The closed end of an underwater arm's lifting cylinder is this cap, which also hangs the cylinder on a 20 mm pin. The barrel has a 32 mm bore and 42 mm outside diameter; its mouth is 35.2 mm wide for 3 mm, followed by an M35x1.5 thread up to 13 mm deep. The pin crosses the cylinder's axis in a wrapped bush of 23 mm outside diameter, and spacers bear on the eye 10 mm either side of the middle. Oil at up to 230 bar enters here from a hose fitting at the side, whose M8x1 taper stud seals in the thread and needs no flat face. The pin sees 18.5 kN in push and 13.9 kN in pull; the thread takes up to 22.4 kN when the piston stands at its outer stop, since the oil presses on the mouth's full width. Twelve a year, for sea water.

One piece of 316 serves as plug, oil inlet and eye, so no weld lies in the load path. It is turned, then flattened on the mill.

The eye end is a 34 mm ball, cut to 20 mm between flats for the spacers. In pull, the 178 mm2 that remain beside the bore carry 13.9 kN at 78 MPa. Past the flats the body widens to the barrel's 42 mm, and its shoulder, 27 mm from the pin, stops against the barrel.

The spigot is 12 mm long. Its first 3 mm are turned to 32 mm: this is the thread's relief and also the groove for a 2 mm O-ring, squeezed to 1.6 mm in the barrel's mouth. The thread behind it sees about 52 MPa in shear.

The port lies 21 mm from the pin, in the full 42 mm section. A 4 mm side drilling meets a 6 mm one along the axis, which ends 6.5 mm short of the eye's bore.

The part in FreeCAD (millimetres):

```python
"""Large cap."""

import math
import FreeCAD as App
import Part
from FreeCAD import Vector

DOWN = Vector(0, 0, -1)
AFT = Vector(-1, 0, 0)
STBD = Vector(0, -1, 0)
SIDES = (-1, 1)  # starboard, port
LEAD = 0.5  # lead-in chamfer


def drilled(at, along, d, depth):
    return Part.makeCylinder(d / 2, depth, at, along)


def reamed(at, along, d, depth):
    """With a lead-in at each open end."""
    sink = d + 2 * LEAD
    near = Part.makeCone(sink / 2, 0, sink / 2, at, along)
    far = Part.makeCone(sink / 2, 0, sink / 2, at + along * depth, -along)
    return [drilled(at, along, d, depth), near, far]


def tapped(at, along, d, depth, pitch):
    """A blind thread has three pitches of core hole below it."""
    return [drilled(at, along, d, depth), drilled(at, along, d - pitch, depth + 3 * pitch)]


EYE_BORE = 23  # for wrapped bushes, ISO 3547
RAM_BORE = 32
RAM_OD = 42
EYE_D = 34
EYE_W = 20
EYE_FLAT = 15
CAP_L = 27
CAP_PORT_Z = 21
SPIGOT = 12
THREAD_OVER = 3
GROOVE_W = 3
SMALL_PORT = (8, 1)

# The half section runs up z as (diameter, z), from the end of the arc
profile = [
    (EYE_D, 0),
    (EYE_D, EYE_FLAT - 3),
    (RAM_OD, EYE_FLAT),
    (RAM_OD, CAP_L),
    # From the shoulder outward: the O-ring's groove, which is also the thread's relief, and the thread.
    (RAM_BORE, CAP_L),
    (RAM_BORE, CAP_L + GROOVE_W),
    (RAM_BORE + THREAD_OVER, CAP_L + GROOVE_W),
    (RAM_BORE + THREAD_OVER, CAP_L + SPIGOT - 1),
    (RAM_BORE + 1, CAP_L + SPIGOT),
    (0, CAP_L + SPIGOT),
    (0, -EYE_D / 2),
]
points = [Vector(d / 2, 0, z) for d, z in profile]
r = EYE_D / 2
middle = Vector(r * math.sqrt(0.5), 0, -r * math.sqrt(0.5))
arc = Part.Arc(points[-1], middle, points[0]).toShape()
lines = [Part.LineSegment(a, b).toShape() for a, b in zip(points, points[1:])]
section = Part.Face(Part.Wire([arc] + lines))
piece = section.revolve(Vector(0, 0, 0), Vector(0, 0, 1), 360)

for s in SIDES:
    y = s * (EYE_W + EYE_D) / 2
    corner = Vector(-EYE_D, y - EYE_D / 2, EYE_FLAT - 2 * EYE_D)
    piece = piece.cut(Part.makeBox(2 * EYE_D, EYE_D, 2 * EYE_D, corner))

mouth = Vector(RAM_OD / 2, 0, CAP_PORT_Z)
holes = [
    *reamed(Vector(0, EYE_W / 2, 0), STBD, EYE_BORE, EYE_W),
    drilled(Vector(0, 0, CAP_L + SPIGOT), DOWN, 6, CAP_L + SPIGOT - CAP_PORT_Z + 3),
    *tapped(mouth, AFT, SMALL_PORT[0], 8, SMALL_PORT[1]),
    drilled(mouth, AFT, 4, RAM_OD / 2),
]
for hole in holes:
    piece = piece.cut(hole)

result = piece.removeSplitter()
Part.show(result)
```
